This arm holds a tripod robot's three legs and centre gimbal in front of a column; 60 are needed a year. Coordinates in mm are from the gimbal's centre, y rearward, z up. Leg stubs turn along y in bearings of 68 outside, 72 deep, entering at x 0, y 435 and x ±268.5, y −30, all at z 0. A cap 98 across closes each bore with four M6 on a circle of 82, 20° to each side of a centreline that is upright in the rear bore and leans 14° outward at the top in the front ones. A flush M5 nipple greases each bore from above. Gimbal brackets seat at y 36: M10 at x ±166, z ±32; 8 mm pins at x ±176, z ±14. The column's flange is at y 552: M12 at x ±35 and ±90, z 25; x ±70, z −135; x ±25, z −145; 10 mm pins at x ±90, z −70. Each leg pushes with up to 12 kN, 125 in front of its bore. A moving box's lower corner crosses the arm's inner edge at z 29, near x ±205, y 268. A hoist lifts the finished 340 kg by this arm, on two M12 eyes and a sling round its neck.

The gimbal has to hang in open space between the two front legs, so the arm becomes a horseshoe: 638 mm wide, with one bore in each arm's end and one in the throat. As a weldment it would need many joints close to three bearing seats. I cast it in ductile iron, and 60 a year justifies a pattern.

The section is 170 mm deep. Its pockets open below, and those in the arms and knees leave a 22 mm top. In the straight part of an arm, 12 kN about 400 mm away bends it with 4.8 kN m, roughly 29 MPa at the lower edges, where draft leaves the walls 12 mm thick. The bores keep 16 mm of iron above them. A conical scallop in each knee lets the box pass, and 15 mm of wall follows it inside. A chin at the back reaches the lower bolts. The back, the arms' ends, the bracket faces and the throat are milled, and two raised pads on top take M12 lifting eyes. On the eyes alone the robot could tip about the line between them, so the sling round the neck, between throat and flange, must always be the third point of the lift.

The model, in CadQuery:

```python
"""Frame."""

import math
import cadquery as cq


def polar(diameter, angles):
    return [(diameter / 2 * math.cos(math.radians(a)), diameter / 2 * math.sin(math.radians(a))) for a in angles]


def mirrored(spots):
    """Spots on the right, then their mirror images on the left."""
    return [*spots, *[(-x, *rest) for x, *rest in reversed(spots)]]


PITCH = {3: 0.5, 4: 0.7, 5: 0.8, 6: 1, 8: 1.25, 10: 1.5, 12: 1.75, 16: 2, 20: 2.5}
LEAD_IN = 0.5                   # chamfer on seats and spigots
SHIM_T = 0.5                    # shim rings, picked at assembly to set a preload
NIPPLE_D, NIPPLE_L = 5, 4       # flush grease nipples
STUB_BEARING = (40, 68, 19)
STUB_CUP = 14.5
COLUMN_W = 340
GIMBAL = cq.Vector(0, -745, 2175)
LEG_R = 310
LEG_ANGLES = (90, 210, 330)
PIVOTS = polar(2 * LEG_R, LEG_ANGLES)
FORK_REACH = 125                # from a leg's pivot to the frame
FORK_LEANS = (0, -14, 14)       # each fork's middle position
FLANGE_T = 23
FRAME_BACK = -GIMBAL.y - COLUMN_W / 2 - FLANGE_T
FRAME_TOP, FRAME_H, FRAME_DRAFT, FRAME_STOCK = 50, 170, 1.05, 5.8
ARM_IN, ARM_OUT, ARM_END, THROAT = 218, 319, PIVOTS[1][1] + FORK_REACH, LEG_R + FORK_REACH
LUG_Y, LUG_IN, LUG_OUT, THROAT_PAD = 36, 144, 198, 60
SCALLOPS, SCALLOP_R, SCALLOP_WALL = mirrored([(190, 260)]), 53, 15          # in the inner top edge of each knee
FRAME_BOLTS = mirrored([(35, 25), (90, 25), (70, -135), (25, -145)])
CHIN_BOLTS = [(x, z) for x, z in FRAME_BOLTS if z < FRAME_TOP - FRAME_H]    # these go right through
FRAME_DOWELS = mirrored([(90, -70)])
EYES = mirrored([(PIVOTS[2][0], 72)])
EYE_PAD, EYE_SEAT, EYE_STOCK = 34, FRAME_TOP + 2, 3                         # a cast pad, milled flat, under each eye's collar
BRACKET_BOLTS = [(166, 32), (166, -32)]
BRACKET_DOWELS = [(176, 14), (176, -14)]                                    # a round pin and a diamond pin
CAP_SPIGOT = 2
CAP_ANGLES, CAP_PCD = (70, 110, 250, 290), 82
STUB_SPACER = 36
STUB_RELIEF = 65
STUB_SEAT = CAP_SPIGOT + 2 * STUB_BEARING[2] + STUB_SPACER + SHIM_T
STUB_END = STUB_SEAT + 10
CONE_PROUD = STUB_BEARING[2] - STUB_CUP
STUB_NIPPLES = [(x, y + FORK_REACH + STUB_SEAT + 5) for x, y in PIVOTS]     # behind the rear bearing
FACING = {"+Y": -90, "-Y": 90, "+Z": 0}                                     # turns about x


def on(side, level, spots=((0, 0),)):
    """Places on the face that looks toward side; a spot gives the other two coordinates in x, y, z order."""
    k = "XYZ".index(side[1])
    return [cq.Location(cq.Vector(*spot[:k], level, *spot[k:]), cq.Vector(1, 0, 0), FACING[side]) for spot in spots]


STUB_BORES = [cq.Location(cq.Vector(x, y + FORK_REACH, 0), cq.Vector(0, 1, 0), lean) * on("-Y", 0)[0]
              for (x, y), lean in zip(PIVOTS, FORK_LEANS)]


def outline(points, z, inset=0.0):
    """A wire at height z through counterclockwise corners (x, y, r), rounded with r, then drawn inward by inset."""
    arcs = []
    for k, (x, y, r) in enumerate(points):
        here = cq.Vector(x, y, z)
        a, b = ((cq.Vector(*points[j][:2], z) - here).normalized() for j in (k - 1, (k + 1) % len(points)))
        half, middle = a.getAngle(b) / 2, (a + b).normalized()
        shift = math.copysign(inset, b.cross(a).z)      # a hollow corner moves the other way
        here, r = here + middle * (shift / math.sin(half)), r - shift
        back = r / math.tan(half)
        arcs.append((here + a * back, here + middle * (r / math.sin(half) - r), here + b * back))
    edges = []
    for k, arc in enumerate(arcs):
        edges += [cq.Edge.makeLine(arcs[k - 1][2], arc[0]), cq.Edge.makeThreePointArc(*arc)]
    return cq.Wire.assembleEdges(edges)


def drafted(points, z0, z1, taper):
    """An outline that narrows from z0 to z1."""
    inset = abs(z1 - z0) * math.tan(math.radians(taper))
    return cq.Workplane(obj=cq.Solid.makeLoft([outline(points, z0), outline(points, z1, inset)], True))


def rectangle(x0, x1, y0, y1, r):
    return [(x0, y0, r), (x1, y0, r), (x1, y1, r), (x0, y1, r)]


def block(x, y0, y1, z0=-180, z1=60):
    """A box from -x to x."""
    return cq.Workplane("XY").box(2 * x, y1 - y0, z1 - z0, centered=(True, False, False)).translate((0, y0, z0))


def turned(places, *points):
    """A half section of corners (diameter, z), revolved about z at each place."""
    body = cq.Workplane("XZ").polyline([(d / 2, z) for d, z in points]).close().revolve(360, (0, 0, 0), (0, 1, 0)).val()
    return cq.Workplane("XY").newObject([body.moved(place) for place in places])


def bored(places, *steps, lead=0.0):
    """A hole of flat-bottomed steps (diameter, depth) into each place, with a lead-in at its mouth."""
    points, depth = [(0, 0)], 0
    for d, deeper in steps:
        points += [(d + 2 * lead, 0), (d, -lead)] if lead and not depth else [(d, -depth)]
        points.append((d, -deeper))
        depth = deeper
    return turned(places, *points, (0, -depth))


def core_d(m):
    return round(m - PITCH[m], 1)


def tapped(places, m, depth):
    """A blind thread, drilled three pitches deeper."""
    return bored(places, (m, depth), (core_d(m), depth + 3 * PITCH[m]))


def scallops(wall=0):
    """A cone of 90 degrees, point down from the frame's top, at each knee; with a wall, the cone that lies so far behind it."""
    r = SCALLOP_R + wall * math.sqrt(2)
    return turned(on("+Z", FRAME_TOP, SCALLOPS), (0, 0), (2 * r, 0), (0, -r))


def frame_casting():
    """The horseshoe as cast: flat back on top, ribbed pockets underneath, stock on its four machined faces and on the eyes' pads.
    A scallop in each knee lets the corner of the moving box pass."""
    foot, back, front = FRAME_TOP - FRAME_H, FRAME_BACK + FRAME_STOCK, ARM_END - FRAME_STOCK
    plan = mirrored([(122, back, 10), (130, 530, 20), (ARM_OUT, 275, 60), (ARM_OUT, front, 10), (ARM_IN, front, 10), (ARM_IN, LUG_Y - FRAME_STOCK, 6),
                     (LUG_IN, LUG_Y - FRAME_STOCK, 8), (LUG_IN, 80, 20), (ARM_IN, 105, 15), (ARM_IN, 250, 60), (88, THROAT - FRAME_STOCK, 20)])
    arm = [(ARM_IN + 15, 80, 16), (ARM_OUT - 15, 80, 16), (ARM_OUT - 15, 254, 16), (ARM_IN + 15, 240, 16)]
    slant = [(226, 266, 16), (293, 283, 16), (124, 510, 16), (58, 510, 16), (58, 488, 16)]
    toe, throat = rectangle(ARM_IN + 19, ARM_OUT - 19, 16, 110, 16), rectangle(-42, 42, THROAT + 16, 510, 14)

    body = drafted(plan[::-1], FRAME_TOP, foot, FRAME_DRAFT)
    body = body.union(turned(on("+Z", 0, EYES), (0, FRAME_TOP), (EYE_PAD, FRAME_TOP),
                             (EYE_PAD - 7, EYE_SEAT + EYE_STOCK), (0, EYE_SEAT + EYE_STOCK)))
    body = body.cut(
        cq.Workplane("YZ", origin=(-ARM_OUT - 5, 0, 0))
        .polyline([(front - 5, -38), (front - 5, foot - 1), (ARM_END + 30, foot - 1)]).close()
        .extrude(2 * (ARM_OUT + 5))
    )
    under_lug = (
        cq.Workplane("XZ", origin=(0, 125, 0))
        .polyline([(LUG_IN - 5, -55), (ARM_IN - 14, -65), (ARM_IN + 4, foot - 1), (LUG_IN - 5, foot - 1)]).close()
        .extrude(125)
    )
    body = body.cut(under_lug).cut(under_lug.mirror("YZ"))

    chin = (
        cq.Workplane("XZ", origin=(0, back, 0))
        .polyline([(-112, foot + 10), (-110, -170), (110, -170), (112, foot + 10)]).close()
        .extrude(back - 495)
        .edges("|Y and <Z").fillet(45)
    )
    chin = chin.intersect(
        cq.Workplane("YZ", origin=(-120, 0, 0))
        .polyline([(back - 3, foot + 10), (back - 4.2, -171), (518, -171), (512, foot + 10)]).close()
        .extrude(240)
    )
    body = body.union(chin).cut(scallops())

    for points, top in ((arm, FRAME_TOP - 22), (slant, FRAME_TOP - 22), (toe, -50), (throat, -50)):
        pocket = drafted(points, foot - 1, top, 1.6)
        if points is slant:
            pocket = pocket.cut(scallops(SCALLOP_WALL))
        pocket = pocket.faces().filter(lambda face: face.normalAt().z > 0.5).edges().fillet(6)
        body = body.cut(pocket)
        if points is not throat:
            body = body.cut(pocket.mirror("YZ"))
    return body


result = (
    frame_casting()
    .cut(block(140, FRAME_BACK, FRAME_BACK + 20))
    .cut(block(330, ARM_END - 20, ARM_END))
    .cut(block(LUG_OUT, LUG_Y - 20, LUG_Y))
    .cut(block(THROAT_PAD, THROAT - 20, THROAT))
    .cut(bored(STUB_BORES, (STUB_BEARING[1], STUB_SEAT - CONE_PROUD), (STUB_RELIEF, STUB_END + 2), lead=LEAD_IN))
    .cut(tapped([bore * at for bore in STUB_BORES for at in on("+Z", 0, polar(CAP_PCD, CAP_ANGLES))], 6, 14))
    .cut(tapped(on("-Y", LUG_Y, mirrored(BRACKET_BOLTS)), 10, 18))
    .cut(bored(on("-Y", LUG_Y, mirrored(BRACKET_DOWELS)), (8, 12)))
    .cut(tapped(on("+Y", FRAME_BACK, [bolt for bolt in FRAME_BOLTS if bolt not in CHIN_BOLTS]), 12, 23))
    .cut(bored(on("+Y", FRAME_BACK, CHIN_BOLTS), (12, 45)))
    .cut(bored(on("+Y", FRAME_BACK, FRAME_DOWELS), (10, 18)))
    .cut(block(330, ARM_END, THROAT, EYE_SEAT, 60))
    .cut(tapped(on("+Z", EYE_SEAT, EYES), 12, 23))
    .cut(bored(on("+Z", FRAME_TOP, STUB_NIPPLES), (NIPPLE_D, NIPPLE_L + 2), (core_d(NIPPLE_D), FRAME_TOP)))
)
```
